The rear track wheel of our washing robot needs adjustment: its axis must shift 3 mm forward or back, to fit a track or take up stretch. Design the sleeve between the wheel's bearings and the fixed pin. Distances are outward from the tub's side.

- The pin is 14.94 mm in diameter. It has a collar, 25 mm across flats, whose face is at 12 mm, and ends at 82.5 mm with an M6 thread. A washer 20 mm across and 3 mm thick goes under the screw.
- The wheel's axis normally lies 3 mm above the pin's.
- Two 25 × 37 × 7 mm bearings and their spacer fill 28 to 80 mm.
- A disc on the wheel, with a 34 mm bore, turns between 25 and 28 mm.

The track pulls horizontally with up to 820 N at 54 mm. Setting is done on site with a spanner and the wheel in place. Wet, gritty; 600 a year.

An off-centre bore does the job in one piece. With the bore 3 mm from the bearing seat's axis, a quarter turn either way moves the wheel 3 mm fore or aft. It also lowers the wheel by 3 mm, which I accept.

The sleeve is turned from hexagon bar in 6061-T6, and its 15 mm bore is reamed off centre afterwards. A 30 mm hexagon from 12 to 23 mm takes the spanner. Its corners are wider than the disc's 34 mm bore, so it stops 2 mm short of the disc, and a 28 mm neck passes through with 3 mm to spare. The neck's end is the inner bearing's shoulder; a retaining ring at 80 mm holds the other side.

The wall is thinnest beside the bore: 2 mm, and about 1.5 mm under the ring's groove. The pin inside backs it. The sleeve ends at 83 mm, beyond the pin, so the washer clamps it against the collar. The track tries to turn it with 820 N × 3 mm = 2.5 N m, which that friction has to hold.

The model, in CadQuery:

```python
"""Idler eccentric."""

import math
import cadquery as cq

LEAD = 0.5  # lead-in chamfer
TIGHT = 0.01
B6805 = (25, 37, 7)
CIRCLIP = {15: (19.5, 14.3, 1, 1.1), 25: (30, 23.9, 1.2, 1.3)}  # DIN 471 by shaft: outside, groove, thickness, width of the groove
TUB_HALF = 167
WHEEL_WIDTH = 52
WHEEL_Y = 195
ECCENTRIC, ECCENTRIC_HEX, ECCENTRIC_BORE = 3, 30, 15  # drawn in the middle: a quarter turn either way takes up or gives 6 of the track
AXLE_COLLAR = 12
ECCENTRIC_NOSE = 3
DISC_T = 3
WHEEL_SEAT = WHEEL_Y - TUB_HALF  # along the axles, from the tub's side


def turned(points):
    """The half section of a turned piece from (diameter, z) corners, to be revolved about z."""
    return cq.Workplane("XZ").polyline([(d / 2, z) for d, z in points]).close()


ECCENTRIC_END = WHEEL_SEAT + WHEEL_WIDTH + ECCENTRIC_NOSE


def make_idler_eccentric():
    """Carries the idler's two 6805 bearings. A spanner on its hexagon sets the track, and the wheel's screw clamps it against the axle's collar.
    The origin is on the wheel's axis at the tub's side; z looks outward, and x points down in the middle setting."""
    journal, (_, root, _, width), seat, neck = B6805[0] + TIGHT, CIRCLIP[B6805[0]], WHEEL_SEAT + WHEEL_WIDTH, WHEEL_SEAT - DISC_T - 2
    spindle = turned([(0, neck), (28, neck), (28, WHEEL_SEAT), (journal, WHEEL_SEAT), (journal, seat), (root, seat), (root, seat + width), (journal, seat + width),
                      (journal, ECCENTRIC_END - LEAD), (journal - 2 * LEAD, ECCENTRIC_END), (0, ECCENTRIC_END)]).revolve(360, (0, 0, 0), (0, 1, 0))
    bore = cq.Workplane("XY").center(ECCENTRIC, 0).circle(ECCENTRIC_BORE / 2).extrude(ECCENTRIC_END)
    return (
        cq.Workplane("XY")
        .workplane(offset=AXLE_COLLAR)
        .polygon(6, ECCENTRIC_HEX / math.cos(math.pi / 6))
        .extrude(neck - AXLE_COLLAR)
        .union(spindle)
        .cut(bore)
    )


result = make_idler_eccentric()
```
